Wire is pulled hard round the end of a laminated armature core, and the stamped edge would cut its enamel. Design the piece that lies on each end face; one part should serve both ends, 24,000 a year.

From the core's axis: 15 slots with 6 mm parallel-sided teeth between them, round slot floors reaching in to radius 26 mm, and slot tops at radius 43.5 mm. Wedges close the slots between radius 42.5 and 43.5 mm, and run on past the core's ends. The shaft is 24.4 mm in diameter at one end and 23 mm at the other. Each slot takes 20 strands of 1.8 mm wire, inside a thin paper liner that follows the slot's wall. Varnish is baked on afterwards, and the winding may reach 155 °C.

The wire needs a firm edge that is softer than steel and survives 155 °C. Aramid board does this, and a flat outline can be die cut in one stroke.

The board is 1.5 mm thick, which holds the wire's bend clear of the stamped corner. Its 15 slots have the same shape as the core's, with 6 mm teeth, so the liner runs straight through both and no steel edge is left bare to the wire.

The outside diameter is 85 mm. It stops at radius 42.5 mm, just under the wedges, so they can slide in over it from the end. There the slots are open at the rim, so the board has no thin tooth tips.

The bore is 24.8 mm. That clears the thicker end of the shaft by 0.2 mm all round and fits over the thinner one too, so one die serves both ends. Between bore and slot floors, 13.6 mm of board holds the teeth together.

CAD program (build123d, mm):

```python
"""End insulator."""

from math import cos, radians, sin
from build123d import *

SLOTS, TOOTH_W, SLOT_ROOT, SLOT_TOP, SLOT_MOUTH = 15, 6, 29, 43.5, 3
INSULATOR_T = 1.5
WEDGE_T = 1
COLLAR_D = 24.4
INSULATOR_BORE = COLLAR_D + 0.4


def slot_section(inset, top):
    """An armature slot on the x axis, between teeth with parallel sides."""
    half = radians(180 / SLOTS)
    root = SLOT_ROOT * sin(half) - TOOTH_W / 2 - inset
    x, y, wide = SLOT_ROOT - root * sin(half), root * cos(half), (root + (top - SLOT_ROOT) * sin(half)) / cos(half)
    with BuildSketch() as slot:
        with BuildLine():
            Polyline((x, -y), (top, -wide), (top, wide), (x, y))
            ThreePointArc((x, y), (SLOT_ROOT - root, 0), (x, -y))
        make_face()
    return slot.sketch


diameter = 2 * (SLOT_TOP - WEDGE_T)
bore = INSULATOR_BORE
length = INSULATOR_T

with BuildPart() as stack:
    with BuildSketch():
        Circle(diameter / 2)
        Circle(bore / 2, mode=Mode.SUBTRACT)
        with PolarLocations(0, SLOTS):
            add(slot_section(0, SLOT_TOP), mode=Mode.SUBTRACT)
        with PolarLocations(SLOT_TOP, SLOTS):
            Rectangle(8, SLOT_MOUTH, mode=Mode.SUBTRACT)
    extrude(amount=length / 2, both=True)

result = stack.part
```
